- Carries a thin code disc on the rear end of a motor's shaft, at up to 500 rpm.
- Datum: the shaft's rear shoulder, 8 mm across; distances run rearward from it.
- Shaft end: 4.98 mm across, 4.7 mm long, with a flat 1.99 mm from the axis that starts at 0.8 mm.
- Disc: 22 mm outside, 12.05 mm bore, 0.2 mm thick, bonded on. Its read face belongs at 1.0 mm, and its track runs at radius 9.5 mm; any eccentricity there shows up as angle error.
- Read head: from radius 7 mm outward, face at 2.8 mm.
- Encoder board: from 4.4 mm on, with a 13.2 mm hole round the shaft; a film closes that hole at 5.6 mm.
- The hub must come off again for service.
- 10,000 a year.

Eccentricity matters most: 0.01 mm at a 9.5 mm track is already 0.06 degrees. So the 5 mm bore is reamed to H7 and the disc's 12 mm seat is turned on the same piece. Turning from 6061 bar does this directly, and the hub stays light.

A flange 0.8 mm thick rests against the shaft's shoulder and puts the 0.2 mm disc's face at 1.0 mm. At 18 mm across it backs the disc to within 2 mm of its edge.

To be removable the hub is held by an M3 set screw on the shaft's flat, not pressed on. The screw sits 2.6 mm from the shoulder, and the 12 mm body gives it 3.5 mm of thread; a 4 mm screw then ends flush. The body is 4.9 mm long, so it reaches into the board's hole with 0.6 mm all round and stops 0.7 mm short of the film.

CAD program (FreeCAD, mm):

```python
"""Encoder hub."""

import FreeCAD as App
import Part
from FreeCAD import Vector

M3 = 3
LEAD_IN = 0.3
STUB_D = 5
HUB_D = 12
HUB_L = 4.9
HUB_FLANGE_D = 18
HUB_FLANGE_T = 0.8
SET_SCREW_Z = 2.6
HUB_TURNED = [
    (STUB_D / 2 + LEAD_IN, 0), (HUB_FLANGE_D / 2, 0), (HUB_FLANGE_D / 2, HUB_FLANGE_T), (HUB_D / 2, HUB_FLANGE_T),
    (HUB_D / 2, HUB_L - LEAD_IN), (HUB_D / 2 - LEAD_IN, HUB_L), (STUB_D / 2, HUB_L), (STUB_D / 2, LEAD_IN)]


def half_section(points):
    corners = [Vector(x, 0, z) for x, z in points]
    return Part.Face(Part.makePolygon(corners + corners[:1]))


hub = half_section(HUB_TURNED).revolve(Vector(0, 0, 0), Vector(0, 0, 1), 360)
set_screw = Part.makeCylinder(M3 / 2, HUB_D, Vector(0, 0, SET_SCREW_Z), Vector(0, -1, 0))
hub = hub.cut(set_screw)

result = hub
Part.show(result)
```
